Design the lower end of a spring strut that works the ankle of a leg exoskeleton. It joins the strut's rod to a pin on the foot lever.

Requirements:
- Pin: a shoulder screw of 8 mm, with 10.2 mm between its head and the boss behind. A lined bush of 8 x 10 x 8 mm turns on it.
- Rod: 8 mm steel with an M6 x 1 thread, 9 mm long, square to the pin. The rod's shoulder sits 16 mm from the pin's axis.
- The strut pushes with up to 1,600 N and pulls with 250 N.
- Fully compressed, the strut's barrel comes to within 19 mm of the pin's axis.
- Half a million steps, near the floor, in dust.
- 20 a year, as light as is sensible.

Push is the main load, and it should go through a face, not a thread. The shank therefore ends square, 16 mm from the pin, and the rod's shoulder bears on it: 1,600 N over a ring of 8 by 6 mm, 22 mm², is 73 MPa. Aluminium 7075-T6 carries that and keeps the eye light. The M6 thread is left with the 250 N of pull. The barrel still has 3 mm to spare at full compression.

The eye is 10 mm wide, so it has 0.2 mm of play on the shoulder screw. At 18 mm outside it leaves 4 mm of wall round the bush, except where the rod's 6 mm hole breaks into the bore, and that is just where the push presses. Over its whole 8 x 8 mm the bush would see 25 MPa. If it carries nothing over the hole, 64 - 28 = 36 mm² is left, and it sees 1,600 / 36 = 44 MPa. A steel-backed bush with a PTFE lining is good for about 140 MPa in very slow motion, but only for about 56 MPa when it swings under load at every step, as here. It still carries the push, with about a quarter to spare. The shank is 14 mm wide and runs into the eye with 6 mm fillets.

All of it is a flat outline with one bore across and one thread from the end, so it is milled from plate.

The part in FreeCAD (millimetres):

```python
"""Rod eye."""

import math

import FreeCAD as App
import Part
from FreeCAD import Vector

LEAD = 0.4
BUSH = 10
EYE_R, EYE_W, EYE_SHANK, EYE_SHANK_W = 9, 10, 16, 14
ROD_THREAD = 6
NECK_R = 6

# Neck fillets, tangent to the eye and to the sides of the shank
x = EYE_SHANK_W / 2
z = -EYE_W / 2
cx = x + NECK_R
cy = math.sqrt((EYE_R + NECK_R) ** 2 - cx ** 2)
half = math.atan2(cy, cx) / 2
mx = cx - NECK_R * math.cos(half)
my = cy - NECK_R * math.sin(half)
tx = cx * EYE_R / (EYE_R + NECK_R)
ty = cy * EYE_R / (EYE_R + NECK_R)

eye = Part.Wire([
    Part.LineSegment(Vector(x, EYE_SHANK, z), Vector(x, cy, z)).toShape(),
    Part.Arc(Vector(x, cy, z), Vector(mx, my, z), Vector(tx, ty, z)).toShape(),
    Part.Arc(Vector(tx, ty, z), Vector(0, -EYE_R, z), Vector(-tx, ty, z)).toShape(),
    Part.Arc(Vector(-tx, ty, z), Vector(-mx, my, z), Vector(-x, cy, z)).toShape(),
    Part.LineSegment(Vector(-x, cy, z), Vector(-x, EYE_SHANK, z)).toShape(),
    Part.LineSegment(Vector(-x, EYE_SHANK, z), Vector(x, EYE_SHANK, z)).toShape(),
])
part = Part.Face(eye).extrude(Vector(0, 0, EYE_W))

# Bush hole with its lead-in
part = part.cut(Part.makeCylinder(BUSH / 2, EYE_W + 2, Vector(0, 0, z - 1)))
part = part.cut(Part.makeCone(BUSH / 2, BUSH / 2 + LEAD, LEAD, Vector(0, 0, EYE_W / 2 - LEAD)))

# Rod thread
part = part.cut(Part.makeCylinder(ROD_THREAD / 2, EYE_SHANK, Vector(0, 0, 0), Vector(0, 1, 0)))

result = part
Part.show(result)
```
